Two of these close the ends of a see-through hood over a slide stainer; that makes 400 a year. Solvent vapour is always present, and the room's temperature varies by some 20 K.

Datum: y back, z up from the bench. The acrylic top sheet, 6 mm thick, is cemented on with its underside at z = 362, from y = -79.6 to 220. The shut doors beside it set the front's shape: upright at y = -163 up to about z = 270, then leaning back by 28° to z = 368, with bends of 15 mm radius. A door hinge's M4 screw passes at (-102, 353).

Below, it stands on a cover with a step: z = 120 ahead of y = 128, and z = 320 behind. The step's inner corner has a radius of 4 and its outer one 3.

M4 screws at (112, 129) and (178, 338) hold the hood to a steel wall, through sleeves of 6 mm outside diameter. The front tube's end, 27 N, bears on a block cemented to the inner face.

To be seen through and cemented to the top, it is acrylic too, 8 mm thick. It is routed and not laser-cut: a laser leaves stress in the edge, which then crazes under solvent cement.

The front edge repeats the doors' line, with the same 15 mm bends, so hood and doors look like one surface. The top lies in a step 6 mm deep. A cutter can't leave that corner square, so a 5 mm relief hole takes the rounding away and the sheet seats fully.

At the cover's step the radii are chosen to miss: 4.5 mm outside against the cover's 4, and 2.5 inside against its 3. The edges meet, not the corners.

The holes for the sleeves are 6.5 mm. The two are 219 mm apart, and acrylic grows by about 219 x 0.00007 x 20 = 0.3 mm, which the 0.25 mm round each sleeve takes up. The hinge screw has a 4.5 mm hole.

CAD program (build123d, mm):

```python
"""Hood end. A relief squares the corner in which the top lies."""

from math import cos, radians, sin, tan
from build123d import *

RIGHT = (1, 0, 0)
BELOW = (Align.CENTER, Align.CENTER, Align.MAX)
CLEAR = {3: 3.4, 4: 4.5, 5: 5.5}  # ISO 273, medium
HEIGHT = 368
REAR = 220
BASE_Z = 120
POST_Y = 128
POST_Z = 320
HOOD_FIXINGS = [(112, 129), (178, 338)]
HINGE_Y, HINGE_Z = -102, 353
TOP_T = 6
END_T = 8
DOOR_R, DOOR_LIP, DOOR_SLOPE, DOOR_Y, DOOR_Z, DOOR_OPEN = HEIGHT - HINGE_Z, 17, 28, -163, 123, 176
KNEE_Z = HINGE_Z - (HINGE_Y - DOOR_Y) / tan(radians(DOOR_SLOPE)) + DOOR_R / sin(radians(DOOR_SLOPE))
LEAN = radians(DOOR_OPEN + DOOR_SLOPE - 180)
TOP_R = 2
TOP_Y = HINGE_Y + (DOOR_R + TOP_R + (DOOR_R - TOP_R) * sin(LEAN)) / cos(LEAN) - TOP_R  # the top sheet's front edge; the open door leans on its rounding, TOP_R
SLEEVE_HOLE = 6.5
ROUTED_R, CORNER_RELIEF = 2.5, 5  # inside corners of routed acrylic, and the relief that squares one
TOP_CORNER = (TOP_Y + CORNER_RELIEF / 3, HEIGHT - TOP_T + CORNER_RELIEF / 3)


def on(points, way, lift=0):
    """Places at the points, their z along way, lifted along it."""
    return [Plane(Vector(p) + Vector(way) * lift, z_dir=way).location for p in points]


def bore(points, way, d, depth, lift=0):
    """Round holes, sunk from a face that looks along way."""
    with Locations(*on(points, way, lift)):
        Cylinder(d / 2, depth, align=BELOW, mode=Mode.SUBTRACT)


def outline(plane, corners):
    """A polygon; a corner's third number is its radius."""
    with BuildSketch() as sketch:
        with BuildLine():
            Polyline(*[c[:2] for c in corners], close=True)
        make_face()
        for u, v, radius in (c for c in corners if len(c) > 2):
            fillet(sketch.vertices().sort_by_distance((u, v, 0))[0], radius)
    return plane * sketch.sketch


def door_path():
    """The outer face of a door, from the lip over the hinge down to the free edge."""
    corner = -DOOR_R * tan(radians(90 - DOOR_SLOPE) / 2)
    return [(DOOR_LIP, DOOR_R), (corner, DOOR_R), (DOOR_Y - HINGE_Y, KNEE_Z - HINGE_Z), (DOOR_Y - HINGE_Y, DOOR_Z - HINGE_Z)]


lip, corner, knee, _ = [(y + HINGE_Y, z + HINGE_Z) for y, z in door_path()]
with BuildPart() as end:
    extrude(outline(Plane.YZ, [(DOOR_Y, BASE_Z), (POST_Y, BASE_Z, 4.5), (POST_Y, POST_Z, ROUTED_R), (REAR, POST_Z), (REAR, HEIGHT - TOP_T), (TOP_Y, HEIGHT - TOP_T),
                               (TOP_Y, HEIGHT), (*corner, DOOR_R), (*knee, DOOR_R)]), END_T / 2, both=True)
    bore([(END_T / 2, y, z) for y, z in HOOD_FIXINGS], RIGHT, SLEEVE_HOLE, END_T)
    bore([(END_T / 2, HINGE_Y, HINGE_Z)], RIGHT, CLEAR[4], END_T)
    bore([(END_T / 2, *TOP_CORNER)], RIGHT, CORNER_RELIEF, END_T)

result = end.part
```
